A battery slides under a circuit board and must connect by itself. Each pole carries 2.4 A on average and 5.8 A at peak. Design the piece that bridges the gap; 100,000 a year.

Take the slot in the board as origin, at the board's underside. The slot is 2.5 x 1 mm, its long side across the sliding direction; the board is 0.8 mm thick and the joint there is soldered. The battery's pad lies 2.7 mm below. It is 3.2 mm wide, 5.6 mm long and centred 10.2 mm forward of the slot, sunk 0.1 mm in a plastic lid. The pack enters from behind, moving forward, and leaves the same way. It has 0.15 mm of play to either side.

Near the slot, the opening towards the battery runs from 1.8 mm on one side to 1.9 mm on the other. Contact force should be at least 0.5 N, after many insertions.

Spring and conductor in one piece means phosphor bronze. I take 0.25 mm strip, stamped and bent in a progressive die, then gold plated for a lasting contact.

The tail is 2.2 mm wide, and the 2.8 mm shoulders stop it at the board's underside. It stands 0.5 mm out of the top for solder. An 8.3 mm leaf runs forward, sloping down by 9 degrees, so the incoming pack slides under it. Past the heel the tip turns up, so it doesn't catch when the pack is drawn out.

The leaf tapers to 1.4 mm at the heel. In a 3.2 mm pad that leaves 0.9 mm a side, well over the pack's 0.15 mm of play.

I aim for 0.7 N, to be tested. The stiffness is about 3 x 110,000 x (2.1 x 0.25³ / 12) / 9³ = 1.2 N/mm, so the free heel must stand nearly 0.6 mm lower than in the pressed shape given here.

CAD program (FreeCAD, mm):

```python
"""Battery contact. Its narrow heel presses on the battery's pad with about 0.7 N. Its origin is where the tail enters the board's underside."""

import math
import FreeCAD as App
import Part
from FreeCAD import Vector

SPLIT = 14.7  # height of the board's underside, on the same scale as the battery's heights below; the contact itself is drawn from z = 0 there
CELL_T = 6.5
CASE_WALL = 0.4
SWELL = 0.6
PACK_T = CELL_T + 2 * CASE_WALL
PACK_Z = 4.2
PACK_TOP = PACK_Z + PACK_T + SWELL
BOARD_T = 0.8
CONTACT_W = 2.8
CONTACT_T = 0.25
CONTACT_TAIL = 2.2
CONTACT_LEAF, CONTACT_TIP, CONTACT_R, CONTACT_BENDS, CONTACT_PROUD = 8.3, 1.2, 0.75, (81, 39), 0.5
CONTACT_HEEL_W = 1.4  # the leaf tapers to this, so that it finds the battery's sunk pad at either side of the pack's play
PAD_Z = PACK_TOP - 0.1


def block(x, y, z):
    """A box between two values on each axis."""
    (x0, x1), (y0, y1), (z0, z1) = sorted(x), sorted(y), sorted(z)
    return Part.makeBox(x1 - x0, y1 - y0, z1 - z0, Vector(x0, y0, z0))


def contact_leg():
    """The straight length under the board that brings the contact's heel down on the battery's pad."""
    slope, mid = math.radians(90 - CONTACT_BENDS[0]), CONTACT_R + CONTACT_T / 2
    drop = mid * math.cos(slope) + CONTACT_LEAF * math.sin(slope) + mid * (1 - math.cos(slope)) + CONTACT_T / 2
    return SPLIT - PAD_Z - drop


def direction(angle):
    """The unit vector at an angle from +y towards +z."""
    return Vector(0, math.cos(math.radians(angle)), math.sin(math.radians(angle)))


def strip_side(radius):
    """One side of the bent strip, from tail to tip, with its bends at the given radius."""
    heading = -90
    centre = Vector(0, -mid, -contact_leg())
    last = centre + Vector(0, radius, 0)
    edges = [Part.LineSegment(Vector(0, last.y, top), last).toShape()]
    for angle, length in zip(CONTACT_BENDS, (CONTACT_LEAF, CONTACT_TIP)):
        middle, end = [centre + direction(heading + 90 - turn) * radius for turn in (angle / 2, angle)]
        edges.append(Part.Arc(last, middle, end).toShape())
        heading -= angle
        step = direction(heading) * length
        last = end + step
        edges.append(Part.LineSegment(end, last).toShape())
        centre = centre + step
    return edges


mid, top = CONTACT_R + CONTACT_T / 2, BOARD_T + CONTACT_PROUD
slope = math.radians(90 - CONTACT_BENDS[0])
knee = -mid * (1 - math.sin(slope))
heel = knee - CONTACT_LEAF * math.cos(slope)

inner, outer = strip_side(CONTACT_R), strip_side(CONTACT_R + CONTACT_T)
tail, tip = [Part.makeLine(inner[i].Vertexes[i].Point, outer[i].Vertexes[i].Point) for i in (0, -1)]
profile = Part.Face(Part.Wire(inner + [tip] + outer[::-1] + [tail]))
contact = profile.translated(Vector(-CONTACT_W / 2, 0, 0)).extrude(Vector(CONTACT_W, 0, 0))

edge = [(CONTACT_HEEL_W / 2, heel - 2 * CONTACT_TIP), (CONTACT_HEEL_W / 2, heel), (CONTACT_W / 2, knee), (CONTACT_W / 2, CONTACT_T)]
points = [Vector(x, y, PACK_Z - SPLIT) for x, y in edge + [(-x, y) for x, y in edge[::-1]]]
outline = Part.Face(Part.makePolygon(points + points[:1]))
contact = contact.common(outline.extrude(Vector(0, 0, 2 * (SPLIT - PACK_Z))))

contact = contact.cut([block((side * CONTACT_TAIL / 2, side * CONTACT_W), (-1, 1), (0, top)) for side in (1, -1)])

result = contact.removeSplitter()
Part.show(result)
```
